Air leaves a floor robot's dust bin through a slot 135 mm wide and 9.8 mm high and must reach a fan that pulls 2,000 Pa; this part is the lower half of the path, closed from above by a flat lid whose underside is at z 60.6, and 100,000 are made a year. From the robot's centre and the floor, y forward, the slot spans x −54 to 81 and z 50.5 to 60.3 in the bin's face at y −72, and the fan's inlet, 24 mm across, faces up at (−45, 28) with a foam ring on it and two M3 threads 26 mm either side, on bosses that end at z 48.5. A bay wall from y −70.2 to −67.6 stands between them, open above z 46.5 from x −61.7 to 88.7 and, from x −46.2 to 56.2, down to a rubber bellows at z 40.9, whose two flanges stand 2.2 mm apart and reach z 42.9; a rising brush deck strikes the part from below near (12, −32) at z 48.5. Two ribs of the robot's shell, 0.2 mm above the lid at x −40 and 60, keep the mouth from lifting. A rubber lip seal, glued round the mouth on a foot 1.5 mm wide, closes the 2 mm to the bin's face.

The path has to turn a wide, low slot into a round inlet within 12 mm of height. An open tray does it in ABS, injection moulded straight up and down with no slides.

Its mouth is 141 × 10.1 mm inside, wider than the bin's slot, and narrows to a channel 36 mm wide over the fan, where a 26 mm hole meets the inlet. Floor and walls are 2 mm. Even if the floor spanned the whole 141 mm freely, 0.002 MPa of suction would give 0.002 × 141² / 8 = 5 N mm per mm of width, or 7.5 MPa. Two ribs in the mouth stand up to the lid and shorten that span.

A rim beside and below the mouth fills the opening in the bay wall, and a tongue goes down to z 41, just above the bellows. The flat underside is also the brush deck's upper stop. Two ears take the M3 screws into the fan.

CAD program (build123d, mm):

```python
"""Suction duct."""

import math
from build123d import *

SIDES = (1, -1)  # right, left
DRAFT = 1
RIB_DRAFT = 0.5
SPOUT = (-45, 55, 26.3, 39.7)
FAN = (-45, 28)
FAN_INLET = 26
DUCT_SCREWS = [(FAN[0] + s * 26, FAN[1]) for s in SIDES]
DUCT_Z0 = 48.5
DUCT_Z1 = 60.6
DUCT_WALL = 2
DUCT_Y = -70
DUCT_LIP = 2
FILTER_BOX = (-59, 86, 45, 63.5)


def polar(r, angle, x=0, y=0):
    return x + r * math.cos(math.radians(angle)), y + r * math.sin(math.radians(angle))


def disc(d, x=0, y=0):
    with BuildSketch() as sketch:
        with Locations((x, y)):
            Circle(d / 2)
    return sketch.sketch


def discs(d, places):
    return [disc(d, *place) for place in places]


def poly(points):
    """An outline through corners (x, y) or (x, y, radius)."""
    with BuildSketch() as sketch:
        Polygon(*[p[:2] for p in points], align=None)
        for x, y, r in [p for p in points if len(p) > 2 and p[2]]:
            fillet(sketch.vertices().sort_by_distance((x, y))[0], r)
    return sketch.sketch


def rect(x0, x1, y0, y1, r=0, grow=0):
    (x0, x1), (y0, y1) = sorted((x0, x1)), sorted((y0, y1))
    return poly([(x0 - grow, y0 - grow, r), (x1 + grow, y0 - grow, r), (x1 + grow, y1 + grow, r), (x0 - grow, y1 + grow, r)])


def centred(w, h, x=0, y=0, r=0):
    return rect(x - w / 2, x + w / 2, y - h / 2, y + h / 2, r)


def hull(*circles):
    """The outline that a belt takes round a row of circles (x, y, r)."""
    with BuildSketch() as sketch:
        for (x0, y0, r0), (x1, y1, r1) in zip(circles, circles[1:]):
            way = math.degrees(math.atan2(y1 - y0, x1 - x0))
            spread = math.degrees(math.acos((r0 - r1) / math.hypot(x1 - x0, y1 - y0)))
            add(poly([polar(r0, way - spread, x0, y0), polar(r1, way - spread, x1, y1), polar(r1, way + spread, x1, y1), polar(r0, way + spread, x0, y0)]))
        add([disc(2 * r, x, y) for x, y, r in circles])
    return sketch.sketch


def prism(shapes, start, end, draft=DRAFT, axis="z"):
    """Extrudes sketches along an axis: full size at start, narrowing by the draft toward end. Across x a sketch is (y, z), across y it is (x, z)."""
    plane, sign = {"z": (Plane.XY, 1), "x": (Plane.YZ, 1), "y": (Plane.XZ, -1)}[axis]
    start, end, solids = sign * start, sign * end, []
    for face in [f for shape in (shapes if isinstance(shapes, list) else [shapes]) for f in shape.faces()]:
        solid = Solid.extrude(Pos(0, 0, start) * face, (0, 0, end - start))
        if draft:
            walls = [f for f in solid.faces() if abs(f.normal_at().Z) < 0.01]
            solid = solid.draft(walls, Plane((0, 0, start), z_dir=(0, 0, end - start)), draft)
        solids.append(plane.location * solid)
    return solids


def pad(shapes, start, end, draft=DRAFT, axis="z"):
    add(prism(shapes, start, end, draft, axis))


def pocket(shapes, start, end, draft=DRAFT, axis="z"):
    add(prism(shapes, start, end, draft, axis), mode=Mode.SUBTRACT)


def bore(d, places, start, end, axis="z"):
    pocket(discs(d, places), start, end, 0, axis)


def suction_outline(inset=0):
    x0, x1, rear = FILTER_BOX[0] + inset, FILTER_BOX[1] - inset, DUCT_Y - (1 if inset else 0)
    r = 20 - inset
    return poly([(x0, rear), (x1, rear), (x1, -60 - inset * 0.6, 6 - inset), (FAN[0] + r, -2 - inset * 0.6, 20 + inset), (FAN[0] + r, FAN[1] + r, r - 0.5), (FAN[0] - r, FAN[1] + r, r - 0.5), (FAN[0] - r, -20, 20), (x0, -50, 20)])


def mouth_lip(z0, z1):
    pad(rect(FILTER_BOX[0] - 2.5, FILTER_BOX[1] + 2.5, DUCT_Y, DUCT_Y + DUCT_WALL + 0.2), z0, z1, RIB_DRAFT)


with BuildPart() as part:
    pad(suction_outline(), DUCT_Z0, DUCT_Z1, RIB_DRAFT)
    mouth_lip(DUCT_Z0, DUCT_Z1)
    mouth_lip(DUCT_Z0, DUCT_Z0 - DUCT_LIP)
    pad(rect(SPOUT[0] - 1, SPOUT[1] + 1, DUCT_Y, DUCT_Y + DUCT_WALL + 0.2), DUCT_Z0, SPOUT[3] + 1.3, RIB_DRAFT)  # stands between the bellows' flanges
    pad(hull(*[(x, y, 4) for x, y in DUCT_SCREWS]), DUCT_Z0, DUCT_Z0 + DUCT_WALL, 0)
    pocket(suction_outline(DUCT_WALL), DUCT_Z1 + 0.1, DUCT_Z0 + DUCT_WALL, RIB_DRAFT)
    pad([centred(1.4, 22, x, -54, 0.5) for x in (-22, 14)], DUCT_Z0 + 1, DUCT_Z1, RIB_DRAFT)
    bore(FAN_INLET, [FAN], DUCT_Z0 - 1, DUCT_Z0 + 3)
    bore(3.3, DUCT_SCREWS, DUCT_Z0 - 1, DUCT_Z0 + 3)

result = part.part
```
